Under a plastics shredder, the space in front of the base's main beam has to be closed so that stray chips neither gather there nor lie on top, since colours change twice a shift. The beam's front face is upright and stands 100 behind the rotor's axis. Two end plates, 1,400 apart, run forward from it to 35 before the axis, and their underside is 130 above the floor. The piece meets the beam and both plates. It carries no working load, but the chip box on castors, which is rolled in before it, may knock against it. We need 40 a year.

A surface on which chips can't rest has to be steep, so the top slopes down from the beam at 44°. Chips slide off it at any friction coefficient below 126/131 = 0.96. The slope starts at height 318 and ends at 192 in an upright front, 62 high, flush with the end plates' edges. A sole then runs back to the beam.

All three faces are one 6 mm sheet of S235, laser-cut and folded twice with an inner radius of 9. Made so, the toe has no seam along its front, and only its ends and its two rear edges are welded.

The slope's upper edge is cut square, so only its inner corner touches the beam. The open vee above that corner is about 4 wide and takes the weld.

Once welded, the hollow is shut all round. An 8 mm hole in the sole lets the heated air out; it faces the floor, so no chips fall in.

The part in build123d (millimetres):

```python
"""Toe."""

import math
from build123d import *

def tan(angle):
    return math.tan(math.radians(angle))


SIDE_X = 700
BEND = 1.5  # inner bend radius, in thicknesses
VENT = 8  # lets the air out of a hollow that is welded shut
BASE_Z = 130
KERB_Z = 192
BASE_FRONT = -35
SILL_T = 6
BEAM_Y = 100
HIGH = (Align.CENTER, Align.CENTER, Align.MAX)
CUT = Mode.SUBTRACT


def fold(plane, points, t, ends):
    """Folded sheet. Its face follows the points on the plane, with the metal to the left.
    A third number in a point is the face's radius there. ends: (from, to) along the plane's normal, or such a pair for each point where the ends are mitred."""
    ends = ends if isinstance(ends, list) else [ends] * len(points)
    corners, normal = [plane.from_local_coords(point[:2]) for point in points], plane.z_dir
    ways = [(b - a).normalized() for a, b in zip(corners, corners[1:])]
    turns = [0, *(math.degrees(math.atan2(a.cross(b).dot(normal), a.dot(b))) for a, b in zip(ways, ways[1:])), 0]
    radii = [math.copysign(point[2] if point[2:] else (BEND + (turn > 0)) * t, turn) for point, turn in zip(points, turns)]
    setbacks = [radius * tan(turn / 2) for radius, turn in zip(radii, turns)]
    flats = []
    for k, way in enumerate(ways):
        length = (corners[k + 1] - corners[k]).length
        flats.append([(corners[k] + way * s, *(a + (b - a) * s / length for a, b in zip(ends[k], ends[k + 1]))) for s in (setbacks[k], length - setbacks[k + 1])])
    for k, ((a, a0, a1), (b, b0, b1)) in enumerate(flats):
        left = normal.cross(ways[k])
        extrude(Face(Wire.make_polygon([a + normal * a0, b + normal * b0, b + normal * b1, a + normal * a1])), t, dir=left)
        if turn := turns[k + 1]:
            low, high = b + normal * max(b0, flats[k + 1][0][1]), b + normal * min(b1, flats[k + 1][0][2])
            revolve(Face(Wire.make_polygon([low, high, high + left * t, low + left * t])), Axis(b + left * radii[k + 1], normal * turn), abs(turn))


def drill(places, d, depth, start=0):
    """Holes down the z of each place, from start to depth under it."""
    with Locations(*[place * Pos(0, 0, -start) for place in places]):
        Cylinder(d / 2, depth - start, align=HIGH, mode=CUT)


with BuildPart() as part:
    fold(Plane.YZ, [(BEAM_Y - 4.2, 318), (BASE_FRONT, KERB_Z), (BASE_FRONT, BASE_Z), (BEAM_Y, BASE_Z)], SILL_T, (-SIDE_X, SIDE_X))
    drill([Pos(0, BEAM_Y / 2, BASE_Z + SILL_T)], VENT, SILL_T)

result = part.part
```
